This part carries the left guide rail of a laser cutter's bridge above a welded bed beam. Datum: the rail's underside (z = 0), its axis (x = 0, outward positive) and its middle (y = 0).

1. Beam: top at z = -61, flat from x = -16 to 92.
2. Rail: 20 wide, 760 long, thirteen M5 screws at 60 pitch. It must be located sideways. Its blocks, 44 wide, pass 4.6 above z = 0.
3. Two limit switches, 7.1 thick with 4 mm range, face outward at a steel housing whose side passes at x = 22.5. At z = -20 they need M3 threads at y = -248 and 265, and 2.5 mm peg holes at y = -264 and 281.
4. Their 3 mm leads cross to the inner side at y = -222 and 239, z = -46.
5. Load: 423 N of bridge weight; the bridge repeats within 0.05 mm.
6. Needed: 120 a year.

Straightness after welding matters most here. The pad is S235 flat bar, sawn to 770 mm and welded to the beam; only then is its seat milled, so weld distortion is cut away. Drilling and tapping follow.

The switches settle the width. With 25.4 mm bar the outer face is at x = 12.7, which leaves 22.5 - 12.7 - 7.1 = 2.7 mm of sensing gap, inside the 4 mm range.

A datum edge 2.5 mm high runs along the inner side, and the rail is pushed against it before its screws are tightened. It stays 2.1 mm below the blocks. The thirteen M5 threads are 13 mm deep.

Each switch has a 7 mm deep M3 thread and a blind peg hole that stops it turning. Two 10 mm cross holes take the leads through the bar, away from the moving housing.

CAD program (CadQuery, mm):

```python
"""Rail pad left. Outward is -X here, where the brief counts it positive; y and z are the brief's."""

import cadquery as cq

THREAD_PITCH = {3: 0.5, 5: 0.8}
TAP_DRILL = {3: 2.5, 5: 4.2}
Y_RANGE = (-430, 110)
OVERRUN = 20
BED_TOP = 435
RAIL_PITCH = 60
RAIL_W = 20
Y_RAIL_L = 760
CAP_T = 8
BUFFER_L = 20
NUT_L = 37
SCREW_HEIGHT = 43
SENSOR_SPOT = 8
PEG_HOLE = 2.5
PAD_H = 10
RAIL_PAD_W = 25.4
RAIL_PAD_H = 61
DATUM_EDGE = 2.5
Y_SHOULDER = 325
Y_RAIL_Z, Y_SCREW_Z = BED_TOP + RAIL_PAD_H, BED_TOP + PAD_H + SCREW_HEIGHT
SIDES = (-1, 1)


def holes(plane, points, d, depth):
    return plane.pushPoints(points).circle(d / 2).extrude(-depth)


def tapped(plane, points, size, depth):
    """Blind threads; the tap drill goes three pitches further."""
    thread = holes(plane, points, size, depth)
    drill = holes(plane, points, TAP_DRILL[size], depth + 3 * THREAD_PITCH[size])
    return thread.union(drill)


def nut_ends(travel, shoulder):
    """How far the nut housing reaches at the two buffers."""
    reach = shoulder - CAP_T - BUFFER_L
    return reach - NUT_L - (travel[1] - travel[0]), reach


SENSOR_DROP, SENSOR_INSET, LEAD_HOLE, LEAD_D = 12, OVERRUN + SENSOR_SPOT, OVERRUN + 38, 10
Y_ENDS = nut_ends(Y_RANGE, Y_SHOULDER)

# Heights and places along the pad, from the middle of the rail's seat
sensor_z = Y_SCREW_Z - SENSOR_DROP - Y_RAIL_Z
lead_z = BED_TOP + 15 - Y_RAIL_Z
sensor_bolts = [(sensor_z, y - e * (SENSOR_INSET + 4)) for e, y in zip(SIDES, Y_ENDS)]
sensor_pegs = [(sensor_z, y - e * (SENSOR_INSET - 12)) for e, y in zip(SIDES, Y_ENDS)]
leads = [(lead_z, y - e * LEAD_HOLE) for e, y in zip(SIDES, Y_ENDS)]  # holes for the switches' leads

rail_count = round(Y_RAIL_L / RAIL_PITCH)
rail_holes = [(0, (k - (rail_count - 1) / 2) * RAIL_PITCH) for k in range(rail_count)]

seat = cq.Workplane("XY")
outside = cq.Workplane("ZY", origin=(-RAIL_PAD_W / 2, 0, 0))  # local x is up, local y is to the rear

result = (
    cq.Workplane("XZ")
    .polyline([
        (-RAIL_PAD_W / 2, -RAIL_PAD_H),
        (RAIL_PAD_W / 2, -RAIL_PAD_H),
        (RAIL_PAD_W / 2, DATUM_EDGE),  # the rail's datum edge
        (RAIL_W / 2, DATUM_EDGE),
        (RAIL_W / 2, 0),
        (-RAIL_PAD_W / 2, 0),
    ])
    .close()
    .extrude(Y_RAIL_L / 2 + 5, both=True)
    .cut(tapped(seat, rail_holes, 5, 13))
    .cut(tapped(outside, sensor_bolts, 3, 7))
    .cut(holes(outside, sensor_pegs, PEG_HOLE, 4))
    .cut(holes(outside, leads, LEAD_D, RAIL_PAD_W))
)
```
